In the gear train of a clockwork motor, this wheel takes the speed up tenfold between the second arbor and the third. Distances along the arbor start at the shoulder of the wheel's seat and run toward the outer plate.

Requirements:
- Sits on a hardened steel seat of 4.04 mm diameter and 2.5 mm length, and must not slip on it.
- Drives a pinion of 8 leaves, module 0.5, shifted +0.55, on an arbor 22 mm away. The pinion's teeth run from -1 to 3.
- The barrel's toothed wheel turns 1 mm behind the shoulder. Its boss, 12 mm in diameter, lies 28.7 mm away and reaches to 1.
- The outer plate is at 7.
- Torque is at most 75 mN m, at 14 rpm.
- Light oil, household dust; 100 a year.

Ten times 8 leaves makes 80 teeth of module 0.5. The pinion is shifted by +0.55 so that its few leaves aren't undercut; the wheel takes -0.55, and the centres stay at 22 mm. Its tip circle of 40.45 mm passes the barrel's boss with 2.5 mm to spare.

The tooth load is only 75/20 = 3.8 N, so brass sheet of 2 mm is ample. It lies wholly within the pinion's width and on the seat. The blank is laser-cut, its bore reamed to 4 mm and its teeth hobbed. On the 4.04 mm seat that is a press fit, hard against the shoulder, with no key or screw.

Five holes of 9 mm take out about a quarter of the metal. They leave 4 mm both to the bore and to the tooth roots, and webs of 3.4 mm between them.

The part in CadQuery (millimetres):

```python
"""Second wheel."""

import math
import cadquery as cq

SECOND_WHEEL = (0.5, 80, -0.55, 2)
BACKLASH = 0.06


def polar(r, degrees):
    return r * math.cos(math.radians(degrees)), r * math.sin(math.radians(degrees))


def pitch_d(gear):
    return gear[0] * gear[1]


def tip_d(gear):
    module, _, shift, _ = gear
    return pitch_d(gear) + 2 * module * (1 + shift)


def toothed(gear):
    """Outline of involute teeth, 20 degrees square to the tooth, the first tooth on x."""
    module, teeth, shift, _ = gear
    pressure = math.radians(20)
    base, tip = pitch_d(gear) / 2 * math.cos(pressure), tip_d(gear) / 2
    root, involute = pitch_d(gear) / 2 + (shift - 1.25) * module, lambda a: math.tan(a) - a
    at_pitch = (math.pi / 2 + 2 * shift * math.tan(pressure) - BACKLASH / module) / teeth

    def at(r, side, k):
        half = math.degrees(at_pitch + involute(pressure) - involute(math.acos(base / r)))
        return polar(r, 360 * k / teeth + side * half)

    middle = (root + tip) / 2
    outline = cq.Workplane("XY").moveTo(*at(root, -1, 0))
    for k in range(teeth):
        if k > 0:
            outline = outline.lineTo(*at(root, -1, k))
        outline = (
            outline.threePointArc(at(middle, -1, k), at(tip, -1, k))
            .threePointArc(at(tip, 0, k), at(tip, 1, k))
            .threePointArc(at(middle, 1, k), at(root, 1, k))
        )
    return outline.close()


def wheel_blank(gear, bore):
    """The disc of a wheel without its teeth: where its five lightening holes lie, and their size."""
    rim = tip_d(gear) / 2 - 2.25 * gear[0] - 2
    return (rim + bore / 2 + 2) / 2, round(min(rim - bore / 2 - 2, rim * 0.55), 0)


SECOND_SEAT = 4
gear = SECOND_WHEEL
bore = SECOND_SEAT

circle, hole = wheel_blank(gear, bore)
result = (
    toothed(gear)
    .moveTo(0, 0)
    .circle(bore / 2)
    .polarArray(circle, 0, 360, 5)
    .circle(hole / 2)
    .extrude(gear[3])
)
```
